To make a toy figure's elbow flap as its shoulder swings, a level link ties the forearm's tail to a lug on the chest, with some lost motion.

- The lug is 3.4 mm thick and has an upright bore of 4.2 mm. The link lies above it and turns through about 40 degrees.
- The tail carries an upright journal, 2.5 mm in diameter, at a mean distance of 18 mm from the bore. It must run free for 2.75 mm each way along the link before it is pushed.
- Above the lug's top face, the tail's underside is at 4.3 mm and the top of the journal's screw head, 5 mm across, at 0.1 mm.
- A child's push on the fist can bring up to about 90 N along the link.
- It is visible, dry and coloured through.
- 1,000,000 a year, the same for left and right.

The lost motion is a slot. With a 2.5 mm journal and 2.75 mm each way it must be 8 mm long; it is 2.8 mm wide. Only the top 1 mm has that size. Below, it opens to 8.2 by 4 mm, so the journal is pushed close under the tail and tips it less.

The loop around the slot is 12 by 7.6 mm, which leaves about 1.9 mm at its ends. Treated as a simple beam across the 4 mm slot, an end sees roughly 45 MPa at 90 N. That is about the limit of ABS, so it needs a test.

The link is 3.2 mm thick and lies between tail and screw head, 0.2 mm below the one and 0.8 mm above the other. At the chest a 4 mm spigot goes down through the lug, and a screw from below is tightened on its end. The spigot is longer than the lug is thick, so the link stays free.

ABS, injection moulded and parted on the middle plane, gives both bright colour and the spigot in one shot.

The model, in CadQuery:

```python
"""Arm link. z = 0 is the link's middle plane, 2.5 mm above the lug's top face.
SIDE_BOTTOM, the lug's underside, and LINK_TOP are heights in the toy, where the lug's top face is at 40.7."""

from math import radians, tan
import cadquery as cq

SLIGHT_DRAFT = 0.6
LEAD_IN, SMALL_LEAD_IN = 0.3, 0.2
EYE_SCREW_L = 6
PILOT_D = 1.6
SPIGOT_D = 4
TIP_ROOM = 0.7
SIDE_BOTTOM = 37.3
LINK_L, LINK_W, LINK_T, LINK_EYE_R, LINK_TOP, LINK_EDGE_R = 18, 5.5, 3.2, 3.7, 44.8, 0.8
LINK_BOSS_R, LINK_BOSS_H, LINK_CROWN, LINK_BLEND_R = 3.1, 0.8, 0.6, 1.5
LINK_LEVEL = LINK_TOP - LINK_T / 2
LINK_SEAT = SIDE_BOTTOM - LEAD_IN - LINK_LEVEL  # the end of its spigot, on which the screw is tightened
LOOP_L, LOOP_W, OVAL_L, OVAL_W = 12, 7.6, 8.2, 4
SLOT_L, SLOT_W, SLOT_LAND = 8, 2.8, 1  # the slot narrows upward, so that the link bears close under the forearm


def pin(d, start, end, mouth=0, draft=0):
    """A round pin or hole along z, narrowing by draft; mouth flares it at its start, or chamfers its far end if negative."""
    r, way = d / 2, 1 if end > start else -1
    far = r - abs(end - start) * tan(radians(draft))
    side = [(r + mouth, start), (r, start + way * mouth), (far, end)] if mouth > 0 else [(r, start), (far, end + way * mouth), (far + mouth, end)]
    points = [(0, start), *dict.fromkeys(side), (0, end)]
    return cq.Workplane("XZ").polyline(points).close().revolve(360, (0, 0, 0), (0, 1, 0))


def link_slot():
    """The tail screw slides in it, from end to end at each stroke."""
    land = cq.Workplane("XY", origin=(LINK_L, 0, LINK_T / 2 - SLOT_LAND)).slot2D(SLOT_L, SLOT_W).extrude(SLOT_LAND)
    return (
        cq.Workplane("XY", origin=(LINK_L, 0, -LINK_T / 2))
        .slot2D(OVAL_L, OVAL_W)
        .workplane(offset=LINK_T - SLOT_LAND)
        .slot2D(SLOT_L, SLOT_W)
        .loft(combine=True)
        .union(land)
    )


def link_pilot():
    return pin(PILOT_D + 0.05, LINK_SEAT, LINK_SEAT + EYE_SCREW_L + TIP_ROOM, SMALL_LEAD_IN, SLIGHT_DRAFT)


half = LINK_T / 2
bar = cq.Workplane("XY").box(LINK_L, LINK_W, LINK_T, centered=(False, True, True))
loop = cq.Workplane("XY", origin=(LINK_L, 0, -half)).slot2D(LOOP_L, LOOP_W).extrude(LINK_T)
link = (
    cq.Workplane("XY", origin=(0, 0, -half))
    .circle(LINK_EYE_R)
    .extrude(LINK_T)
    .union(bar)
    .union(loop)
    .edges("|Z")
    .edges(cq.selectors.BoxSelector((0, -LINK_W / 2 - 0.01, -half), (LINK_L, LINK_W / 2 + 0.01, half)))
    .fillet(LINK_BLEND_R)
    .faces("<Z or >Z")
    .edges()
    .fillet(LINK_EDGE_R)
    .union(pin(2 * LINK_BOSS_R, 0, half + LINK_CROWN, -LEAD_IN))
    .union(pin(2 * LINK_BOSS_R, 0, -half - LINK_BOSS_H))
    .union(pin(SPIGOT_D, -half - LINK_BOSS_H, LINK_SEAT, -LEAD_IN, SLIGHT_DRAFT))
    .cut(link_pilot())
    .cut(link_slot())
)

result = link
```
